- Joins a ramp section of a lunar lander to its hinge and takes the torque of the hinge's spring actuator.
- Datum: the hinge axis; y along the section, z up.
- A 10 mm pin runs on the axis.
- The section's floor is 2 mm aluminium sheet. Its underside is at z = 18 and starts at y = 17.2 at the latest.
- The section's side wall stands 10 mm outside the lug. Under the floor a 6 mm filler, welded to the lug's outer face and to the section, bridges that gap from y = 48 to 150.
- The actuator's arm lies against the lug's inner face, with an M5 thread at y = 40, z = 10.
- Sideways there are 6.6 mm between that arm and the collar of the next lug's bush.
- The neighbouring section's floor also passes 18 mm from the axis, and swings through more than 100 degrees.
- Loads: 860 N from the pin at launch; 30 N m through the M5 screw.
- Twelve a year.

The thin floor is the weak point, not the lug. I lay the lug's upper edge along the floor from y = 19 to 150 and weld it there. Over that 131 mm, 30 N m load the sheet with at most 6 x 30,000 / 131² = 10.5 N a millimetre. A joint half as long would quadruple that.

At launch the pin's 860 N can also pull square to the floor, 84.5 mm from the joint's middle. That adds 73 N m, and the near end then sees 6 x 102,700 / 131² + 860 / 131 = 42.5 N a millimetre. The sheet alone can't carry this over the 10 mm to the side wall: even clamped at both edges it would bend at 42.5 x 5 x 6 / 2² = 320 MPa, and 5052-H32 yields near 190. So the lug must not fly without the 6 mm filler, which leads the load to the wall.

The filler starts only at y = 48, and the softer sheet ahead of it helps little. Its 102 mm alone see up to 6 x 115,100 / 102² + 860 / 102 = 75 N a millimetre. Clamped at both edges too, it bends at 75 x 5 x 6 / 6² = 62.5 MPa. Beside a weld 5052 may yield at 65, so this is close: one welded joint must hold both loads on the bench before any lug flies.

The lug is 6 mm 5052, laser-cut and drilled in a jig, which leaves 0.6 mm to the next bush. Its lower edge rises toward the far end, where little moment is left.

Behind the axis the rounded end stays within 13.4 mm of it, so it clears the neighbour's floor at any angle. The pin's hole is 10.2 mm. A 5.5 mm hole takes the actuator's screw 41 mm from the axis, where 30 N m become 730 N.

The part in FreeCAD (millimetres):

```python
"""Hinge lug, drawn flat: x here is the brief's y, y is its z, and the thickness runs from the inner face to the outer."""

import math
import FreeCAD as App
import Part
from FreeCAD import Vector

HINGE_DROP = 18
LUG_T = 6
ARM_SCREW = (40, 10)
LUG_L = 150
CLEAR = {3: 3.4, 4: 4.5, 5: 5.5, 6: 6.6, 8: 9, 10: 11}


def outline(points):
    """A polygon; a third number rounds that corner."""
    corners = [Vector(p[0], p[1], 0) for p in points]
    bends = []
    for i, (x, y, *size) in enumerate(points):
        corner = corners[i]
        if not size:
            bends.append([corner])
            continue
        radius = size[0]
        back = (corners[i - 1] - corner).normalize()
        ahead = (corners[(i + 1) % len(corners)] - corner).normalize()
        half = back.getAngle(ahead) / 2
        inward = (back + ahead).normalize()
        start = corner + back * (radius / math.tan(half))
        middle = corner + inward * (radius / math.sin(half) - radius)
        end = corner + ahead * (radius / math.tan(half))
        bends.append([start, middle, end])
    edges = []
    for i, bend in enumerate(bends):
        edges.append(Part.LineSegment(bends[i - 1][-1], bend[0]).toShape())
        if len(bend) == 3:
            edges.append(Part.Arc(*bend).toShape())
    return Part.Face(Part.Wire(edges))


def plate(points, thickness, less=()):
    """less: circles (x, y, diameter)."""
    part = outline(points).extrude(Vector(0, 0, thickness))
    for x, y, diameter in less:
        part = part.cut(Part.makeCylinder(diameter / 2, thickness + 2, Vector(x, y, -1)))
    return part


holes = [(0, 0, 10.2), (*ARM_SCREW, CLEAR[5])]
belly = ((45, -8, 30), (LUG_L, 10))

back = [(-13, 13, 12), (-13, -13, 12), (8, -13, 12)]

result = plate([*back, *belly, (belly[-1][0], HINGE_DROP), (19, HINGE_DROP), (6, 13)], LUG_T, holes)
Part.show(result)
```
